- Closes the inner side of a stator slot and keeps the coils in it off the iron. Twelve slots a motor, so 240,000 a year.
- Distances are from the motor's axis, along the slot's middle. The tooth tips' faces toward the slot lie at 14.2 mm, with a 2 mm slot mouth between them.
- The coils begin at 16.35 mm, beside the liner's legs.
- A liner 0.35 mm thick covers the slot's sides, which open by 15° each way. Its legs end at 14.5 mm. The clear width between them is 3.7 mm there and 4.7 mm at 16.3 mm.
- The iron is 36 mm long; the liner stands 2.5 mm proud at each end.
- It is pushed in endwise after winding, then varnished.
- 141 V supply; allow 120 °C.

The gap to close is between the liner's two legs, where copper could otherwise reach the bare tooth tips. A flat strip would leave an open edge at each side, so I use a channel: its back faces the coils and its legs lie along the liner's.

Stretched, heat-set polyester film takes the heat and the voltage at 0.35 mm. It is creased from slit strip and cut to length on a forming machine, which matters with twelve in every motor. An extruded profile won't do, since unstretched polyester softens near 75 °C.

The back sits at 16.3 mm, just short of the coils. The channel is 1.9 mm high, so its legs end just above the tooth tips, which keep it from dropping through the mouth. The legs lean in by 15 degrees to match the slot, and the bends have a 0.7 mm outer radius. At 41 mm long it ends level with the liner, 2.5 mm beyond the iron.

The part in build123d (millimetres):

```python
"""Slot wedge. Its back holds the coils off the slot's top, and its legs lap the liner's and stand on the tooth tips.

The back lies on z = 0, which is 16.3 mm from the motor's axis; z points toward that axis, and the length runs along y.
"""

from math import cos, radians, tan
from build123d import *

slots = 12
slot_step = 360 / slots
sheet_t = 0.5
sheets = 72
stack_len = sheets * sheet_t
tooth_w = 3.2
insulator_t = 2.5  # the liners stand this far proud of the iron, and this is the creepage at the ends
liner_t = 0.35
wedge_leg = 1.1
liner_len = stack_len + 2 * insulator_t
coil_inner = 16.4  # from the axis; 2 mm along the liner from the bare tooth tip


def lean(depth, angle):
    return depth * tan(radians(angle))


def slot_half_width(radius):
    """Half the slot's width at this distance along its middle line; the teeth have parallel flanks."""
    return lean(radius, slot_step / 2) - tooth_w / 2 / cos(radians(slot_step / 2))


film_bend = 90 + slot_step / 2
wedge_r, wedge_back = 2 * liner_t, coil_inner - 0.1
wedge_floor = 2 * (slot_half_width(wedge_back) - liner_t / cos(radians(slot_step / 2)) - lean(wedge_r, film_bend / 2))
floor_w = wedge_floor
outer_r = wedge_r
leg = wedge_leg

with BuildPart() as film:
    with BuildSketch(Plane.XZ):
        with BuildLine():
            tips = []
            for z in (0, liner_t):
                floor = Line((0, z), (floor_w / 2, z))
                crease = JernArc(floor @ 1, floor % 1, outer_r - z, film_bend)
                tips.append(PolarLine(crease @ 1, leg, film_bend) @ 1)
            Line(*tips)
            Line((0, 0), (0, liner_t))
        make_face()
        mirror(about=Plane.YZ)
    extrude(amount=liner_len / 2, both=True)

result = film.part
```
